Four rails join the front and rear posts inside a cabinet and carry, through two cross carriers, a switch with its copper bars, about 50 kg by estimate. From the rail's middle, the posts have 4.3 mm holes in their flat inner faces 265 mm to front and rear, 12.5 mm above and below; between the posts, which are 490 mm apart, there is room for 50 mm outward from those faces, and a carrier's end plate lies 1.5 mm inward of them, with two M8 bolts 137.5 mm to the rear, 12.5 mm above and below. Each rail takes 50 × 9.81 / 4 = 123 N down at these bolts, by estimate 200 N lengthwise because the switch hangs in front of them, and must offer further fixing places at 25 mm pitch for ducts and later fittings; it stays indoors, and 2000 are needed a year.

The rail is a small beam that must also be a perforated strip. I make it from 1.5 mm galvanised sheet, which needs no paint indoors and sets the carriers' 1.5 mm offset by itself. With 120 holes in only three shapes, a turret punch suits it well; then it is folded.

Between the posts it is a channel 50 mm high with 24 mm flanges, 486 mm long, so 2 mm stays free at each end. The web alone runs on, to 576 mm, and lies flat on the posts' faces. Its four end holes are 6 mm, so a 5.5 mm tapping screw passes freely, cuts its thread only in the post and draws the rail tight against it. With 4.3 mm, as small as the posts' holes behind them, the screw would cut its thread in both sheets and could hold the rail off the post.

Two rows of 9 mm square holes take M8 bolts, and 4.3 mm holes between them take tapping screws, each at 25 mm pitch. 

At the carrier's bolts the bending moment is 123 × 402.5 × 127.5 / 530 = 11,900 N mm. On a section modulus of about 2000 mm³, holes deducted, that is 6 N/mm², and the lengthwise pull adds little. Both ends are alike, so the rail fits left and right.

CAD program (CadQuery, mm):

```python
"""Side rail."""

import cadquery as cq

DEPTH = 600
SHEET = 1.5
GRID = 25
PILOT = 4.3
CLEAR = 6  # lets the 5.5 screws through to the posts
POST_D = 55
MID_Y = DEPTH / 2
POST_SCREW_Y = 35
RAIL_L, RAIL_SQUARE = 576, 9

rows = 2
flange = 24

half, inner = rows * GRID / 2, MID_Y - POST_D - 2

channel = (
    cq.Workplane("XY")
    .box(flange, 2 * inner, 2 * half, centered=(False, True, True))
    .edges("|Y and <X")
    .fillet(2 * SHEET)
)
inside = (
    cq.Workplane("XY", origin=(SHEET, 0, 0))
    .box(flange - SHEET, 2 * inner, 2 * (half - SHEET), centered=(False, True, True))
    .edges("|Y and <X")
    .fillet(SHEET)
)
web = cq.Workplane("YZ").rect(RAIL_L, 2 * (half - 2 * SHEET)).extrude(SHEET)

pilots = cq.Workplane("YZ").rarray(GRID, GRID, 19, rows).circle(PILOT / 2).extrude(SHEET)
post_holes = (
    cq.Workplane("YZ")
    .rarray(2 * (MID_Y - POST_SCREW_Y), GRID, 2, rows)
    .circle(CLEAR / 2)
    .extrude(SHEET)
)
web_squares = (
    cq.Workplane("YZ")
    .rarray(GRID, GRID, 20, rows)
    .rect(RAIL_SQUARE, RAIL_SQUARE)
    .extrude(SHEET)
)
flange_squares = (
    cq.Workplane("XY", origin=(flange / 2 + 1, 0, 0))
    .rarray(GRID, GRID, 1, 19)
    .rect(RAIL_SQUARE, RAIL_SQUARE)
    .extrude(half, both=True)
)

result = (
    channel.cut(inside)
    .union(web)
    .cut(pilots)
    .cut(post_holes)
    .cut(web_squares)
    .cut(flange_squares)
)
```
